Design the piece that clamps a benchtop centrifuge's rotor to its shaft and that staff undo for cleaning, with one common tool at most; 3,000 a year. The rotor's hub ends in a flat ring, 10 mm inside and 20 mm outside, and a stainless shaft with a right-hand M6 thread stands 7 mm above it; tube caps leave 45 mm across, and the shut lid is 26.6 mm above the ring. The clamping force must be about 1,670 N, the shaft turns anticlockwise seen from above at 4,000 rpm, and spilled samples and 70% ethanol reach the piece.

The nut rubs on the hub's ring at a mean radius of 7.5 mm, far more than a common M6 nut, so the usual 0.2 × force × diameter would fall short. At a friction of 0.15, clamping with 1,670 N takes 1,670 × (0.16 + 0.15 × 3.1) mm = 1.04 N m in the thread and 1,670 × 0.15 × 7.5 mm = 1.88 N m on the ring, about 2.9 N m together. On a 24 mm grip that is 2.9 / 0.024 = 121 N at each of two fingers, too much for many hands. So the nut has a knurled grip, 24 mm across and 8 mm high, for spinning it on and off, and above it a 13 mm hexagon for a common socket. The hexagon's top is chamfered to guide the socket on. A smooth grip would slip in wet gloves, so the knurl has 75 straight grooves, 0.4 mm deep at 1 mm pitch, and measures 24 mm across when finished.

It is turned from stainless steel 303, which withstands the spills and seizes less readily on a stainless thread than 304. The seating face and thread are cut in one chucking, so the face sits square.

The M6 thread is 9 mm deep for 7 mm of shaft, so the nut clamps before it bottoms. Its top is closed, which keeps liquid off the thread. With a right-hand thread, a hub that lags behind the shaft tightens the nut. At 15 mm high it clears the lid by 11.6 mm.

The part in build123d (millimetres):

```python
"""Rotor nut. Tapped M6, with a hexagon for a socket from above; a hub that lags the shaft tightens it."""

from build123d import *

NUT_D = 24
NUT_H = 15
NUT_GRIP = 8
NUT_FLATS = 13
NUT_THREAD = 9
NUT_DRILL = 11.5
NUT_GROOVES = 75
CUT = Mode.SUBTRACT


def turned(*profile, rounds=()):
    """A solid of revolution from (radius, z) corners; rounds lists (corner number, radius)."""
    with BuildPart() as body:
        with BuildSketch(Plane.XZ) as section:
            Polygon(*profile, align=None)
            for k, radius in rounds:
                fillet(section.vertices().sort_by_distance((*profile[k], 0))[0], radius)
        revolve(axis=Axis.Z)
    return body.part


NUT_LINE = [(NUT_FLATS / 2 + 0.3, NUT_H), (NUT_FLATS / 2 + 1.5, NUT_H - 1.2), (NUT_FLATS / 2 + 1.5, NUT_GRIP), (NUT_D / 2 - 0.5, NUT_GRIP),
            (NUT_D / 2, NUT_GRIP - 0.5), (NUT_D / 2, 1), (NUT_D / 2 - 1, 0)]

with BuildPart() as nut:
    add(turned(*NUT_LINE, (3, 0), (3, NUT_THREAD), (2.5, NUT_THREAD), (2.5, NUT_DRILL), (0, NUT_DRILL + 1.5), (0, NUT_H)))
    with BuildSketch(Plane.XY.offset(NUT_GRIP)):
        Circle(NUT_D)
        RegularPolygon(NUT_FLATS / 2, 6, major_radius=False, mode=CUT)
    extrude(amount=NUT_H, mode=CUT)
    with BuildSketch():
        with PolarLocations(NUT_D / 2, NUT_GROOVES):
            Rectangle(0.6, 0.6, rotation=45)  # straight knurl, 1 mm pitch
    extrude(amount=NUT_GRIP, mode=CUT)

result = nut.part
```
